Design the folding blade for the two anticlockwise rotors of a beginners' quadcopter, two blades to a rotor, so 240,000 a year. Each blade turns freely on a shoulder screw standing 4.75 mm from the rotor's axis; the shoulder is 2.2 mm across and 4.7 mm long, under a head 4.1 mm across and 0.8 mm high. Its partner's screw is 9.5 mm away on the same flat motor top, which is 17.4 mm across. The rotor disc may be at most 130 mm across. A rotor must lift 42 g in hover and about 73 g at 8,250 rpm, and the blades will strike furniture and fingers.

Strikes decide the material: PA6 bends where a stiffer plastic would snap, and it fills a thin blade well.

The tip lies 58 mm from the screw, for a disc of about 125 mm. The blade is widest, about 15 mm, a little under halfway out. Its pitch falls from about 23 degrees inboard to 12 degrees at the tip, because the tip moves faster through the air. Thickness goes from 1.3 mm at the hub to 0.9 mm, and the edges stay 0.5 mm thick so that the mould fills and fingers meet a blunt edge.

The hub is 5.5 mm across, which leaves 4 mm to its partner. It bears on the screw through a 2.4 mm bore, and a 4.3 mm recess takes the head. The recess floor is 4.5 mm up, so the 4.7 mm shoulder leaves 0.2 mm of end play. The blade can then swing out into line by itself.

CAD program (CadQuery, mm):

```python
"""Blade for an anticlockwise rotor. Origin on its own screw's axis, at the motor's flat top; x runs out to the tip, z up."""

import cadquery as cq

FIT = 0.2  # play of moulded pieces that move
HUB_D = 5.5
HUB_H = 5.2
HUB_WAIST = 3.2
SHOULDER_D = 2.2
SHOULDER_L = 4.7
HEAD_D = 4.1
BLADE = [(1.2, 1.9, 3.7, -1.9, 2.9, 1.3), (5, 3.7, 4.5, -3.4, 1.9, 1.2), (10, 5.2, 5.1, -5.6, 0.7, 1.1), (16, 5.9, 5.3, -7.4, -0.3, 1.05),
         (23, 5.9, 5, -8.3, -0.7, 1), (30, 5.7, 4.3, -8, -0.6, 1), (37, 5.2, 3.6, -7.2, -0.3, 1), (44, 4.6, 3, -6.2, 0.1, 0.95),
         (51, 3.9, 2.6, -4.7, 0.6, 0.9), (57, 2.7, 2.3, -2.6, 1.2, 0.9)]
BLADE_CAMBER, BLADE_RAKE = 0.05, -1
BLADE_EDGE = 0.5  # blunt enough to fill


def hole(z0, z1, d):
    return cq.Workplane("XY", origin=(0, 0, z0)).circle(d / 2).extrude(z1 - z0)


def blade_line(row, shift):
    """Leading edge, middle and trailing edge of a station's camber line."""
    x, y0, z0, y1, z1, _ = row
    rake = BLADE_RAKE if row is BLADE[-1] else 0
    return [cq.Vector(x - rake, y0, z0 + shift[0]),
            cq.Vector(x - rake / 2, (y0 + y1) / 2, (z0 + z1) / 2 + BLADE_CAMBER * (y0 - y1) + shift[1]),
            cq.Vector(x, y1, z1 + shift[0])]


def blade():
    rings = []
    for row in BLADE:
        upper, lower = (blade_line(row, (s * BLADE_EDGE / 2, s * row[5] / 2)) for s in (1, -1))
        rings.append(cq.Wire.assembleEdges([
            cq.Edge.makeSpline(upper, parameters=[0, 0.5, 1]),
            cq.Edge.makeLine(upper[2], lower[2]),
            cq.Edge.makeSpline(lower[::-1], parameters=[0, 0.5, 1]),
            cq.Edge.makeLine(lower[0], upper[0]),
        ]))
    r = HUB_D / 2
    return (
        cq.Workplane("XZ")
        .polyline([(0, 0), (r - 0.08, 0), (r, HUB_WAIST), (r - 0.04, HUB_H - 0.2), (r - 0.2, HUB_H), (0, HUB_H)])
        .close()
        .revolve(360, (0, 0, 0), (0, 1, 0))
        .union(cq.Workplane(obj=cq.Solid.makeLoft(rings)))
        .cut(hole(-1, HUB_H, SHOULDER_D + FIT))
        .cut(hole(SHOULDER_L - FIT, HUB_H + 1, HEAD_D + FIT))
    )


result = blade()
```
